A signal lamp shines out through slots in a sheet-metal cover. We need something behind the slots that spreads the light of its separate LEDs, looks yellow by day and keeps dust out. There are two per machine, 200 a year.

Take the middle of the slot row as the origin. The slots fill an area 400 mm long and 15.3 mm high, on a flat inner face. Behind your part sits the lamp: a channel 380 long and 20 wide, which stands on it with the edges of its legs, and holds amber LEDs 5.5 mm away. The channel has no other support. Mounting arms begin at x = ±214.

The lamp draws 1.8 W. Indoors, 5 to 40 °C, with an occasional wipe.

Yellow opal acrylic does three of the jobs at once: it scatters the light, shows yellow when the lamp is off, and closes the slots. At 1.8 W over 375 mm it stays cool. A flat strip cut by laser needs no tool.

It is 410 x 22 mm. That laps about 5 mm past the slots at each end and 3 mm above and below, enough for a continuous bead of adhesive on the cover. The height also leaves 1 mm outside each leg of the 20 mm channel, which is bonded to the back. The ends stay 9 mm clear of the mounting arms.

At 2 mm it is stiff enough to carry the channel. The corners have a 2 mm radius, so they don't chip in handling.

CAD program (CadQuery, mm):

```python
"""Rail diffuser."""

import cadquery as cq

DIFFUSER_T = 2
APRON_LIGHT_W = 22
RAIL_LIGHT_L = 410

result = (
    cq.Workplane("XY")
    .rect(RAIL_LIGHT_L, APRON_LIGHT_W)
    .extrude(DIFFUSER_T)
    .edges("|Z")
    .fillet(2)
)
```
